In a fuel level sender, this part turns with the float's arm and carries the contact over a resistor card. Datum: pivot axis at the card's face, z away from the card, y up.

The arm is 2.3 mm wire. Its end is the pivot; at z 11.5 it bends and runs straight down past your part. It must snap in and turn the part with under 1 degree of slack. The housing leaves a 6.6 mm hole round the pivot and a front wall at z 4.2, which between the stop faces is only an 8 mm disc round the pivot; below it your part can reach out to the front. Its stop faces touch a 3 mm radius about the pivot, 50 degrees either side of straight down; the arm must sweep 80 degrees, from 30 on the +x side of straight down to 50 on the -x side.

The contact is 0.07 mm strip whose back lies at z 1.8. It has two 1.3 mm holes at (5.3, -10.5) and (5.3, -13.5) and reaches x 6.5, y -15; its upper corner is cut off from (5.3, -8) to (6.5, -10.5). All submerged in petrol; 100,000 a year.

Acetal slides well in petrol and can be snapped and staked, so one moulding does it all. A hub of 5.8 mm turns freely in the 6.6 mm hole, with a 2.4 mm bore for the wire.

From it hangs a 2 mm paddle between z 1.8 and 3.8, clear of the front wall. The stop faces are 100 degrees apart and the sweep is 80, so the paddle's two edges stand 20 degrees to each other and each lies flat on its stop. It is 0.1 mm wider than the contact, but it is the thin strip's cut-off corner that keeps it off the stop, by 0.5 mm.

Two 1.2 mm pegs pass through the strip and are staked over. In front, a fork with a 2.4 mm slot takes the arm's torque about 10 mm from the pivot. Nearer the hub, two prongs close over the wire with 0.5 mm lips. That is a light hold on a round wire, and it should be pull-tested.

The model, in FreeCAD:

```python
"""Wiper."""

import FreeCAD as App
import Part
from FreeCAD import Vector
from math import cos, radians, sin, tan

DRAFT, WALL, PLAY = 0.6, 2, 0.2
SENDER_FRONT = 6.2
EMPTY, SWEEP, HUB_R, PADDLE_L, PADDLE_Z = 30, 80, 3, 15.5, 1.8
CONTACT_T = 0.07
CONTACT_HEEL = 6.5
CONTACT_PEGS = [(5.3, -10.5), (5.3, -13.5)]
CONTACT_PEG = 1.2
ARM_D = 2.3
ARM_Z = 11.5


def rib(x0, x1, y0, y1, root, tip):
    """A drafted block from x0 to x1 and y0 to y1 at its root."""
    a, b, h = (x1 - x0) / 2, (y1 - y0) / 2, abs(tip - root)
    s = h * tan(radians(DRAFT))
    block = Part.makeWedge(-a, 0, -b, s - b, s - a, a, h, b, b - s, a - s)
    # a wedge narrows along its y, which is turned to point from root to tip
    turn = App.Rotation(Vector(1, 0, 0), 90 if tip > root else -90)
    block.Placement = App.Placement(Vector((x0 + x1) / 2, (y0 + y1) / 2, root), turn)
    return block


def prong_gap():
    """The slot between the wiper's prongs, with two lips that close over the arm."""
    r = ARM_D / 2
    right = [(r + 0.15, PADDLE_Z), (r, ARM_Z + 1), (r - 0.5, ARM_Z + 1), (r - 0.5, ARM_Z + 1.3), (r + 0.25, ARM_Z + 2.5)]
    left = [(-x, z) for x, z in reversed(right)]
    outline = Part.makePolygon([Vector(x, -4.4, z) for x, z in right + left + right[:1]])
    return Part.Face(outline).extrude(Vector(0, -4, 0))


def round_corner(shape, x, y, radius):
    """Fillet the upright edge at x, y."""
    edges = [e for e in shape.Edges if all(abs(v.X - x) < 1e-5 and abs(v.Y - y) < 1e-5 for v in e.Vertexes)]
    return shape.makeFillet(radius, edges)


front, lug, wide = PADDLE_Z + WALL, radians(SWEEP - 2 * EMPTY), CONTACT_HEEL + 0.1
shoulder = (wide, (HUB_R - wide * cos(lug)) / sin(lug))

corners = [(-HUB_R, 0), (-HUB_R, -PADDLE_L), (wide, -PADDLE_L), shoulder, (HUB_R * cos(lug), HUB_R * sin(lug))]
outline = Part.makePolygon([Vector(x, y, PADDLE_Z) for x, y in corners + corners[:1]])
paddle = Part.Face(outline).extrude(Vector(0, 0, WALL))
paddle = round_corner(paddle, -HUB_R, -PADDLE_L, 1.5)
paddle = round_corner(paddle, wide, -PADDLE_L, 1)

hub = Part.makeCylinder(HUB_R - PLAY / 2, SENDER_FRONT - WALL - PLAY / 2 - PLAY, Vector(0, 0, PLAY))
bore = Part.makeCylinder((ARM_D + 0.1) / 2, SENDER_FRONT)

# pegs through the contact sheet, with their heads as staked
pegs = [
    Part.makeCylinder(CONTACT_PEG / 2, CONTACT_T, Vector(x, y, PADDLE_Z - CONTACT_T))
    for x, y in CONTACT_PEGS
]
heads = [
    Part.makeCylinder(CONTACT_PEG * 0.8, CONTACT_PEG * 0.35, Vector(x, y, PADDLE_Z - CONTACT_T - CONTACT_PEG * 0.35))
    for x, y in CONTACT_PEGS
]

result = (
    paddle.fuse(hub)
    .cut(bore)
    .fuse(rib(-HUB_R, HUB_R, -11.8, -9.2, front, ARM_Z + 1))  # the fork that takes the arm's torque
    .cut(rib(-ARM_D / 2 - 0.05, ARM_D / 2 + 0.05, -12, -9, ARM_Z + 1, ARM_Z - ARM_D / 2))
    .fuse(rib(-2.7, 2.7, -8, -4.8, front, ARM_Z + 2.5))  # the prongs that keep it in
    .cut(prong_gap())
    .multiFuse(pegs + heads)
    .removeSplitter()
)
Part.show(result)
```
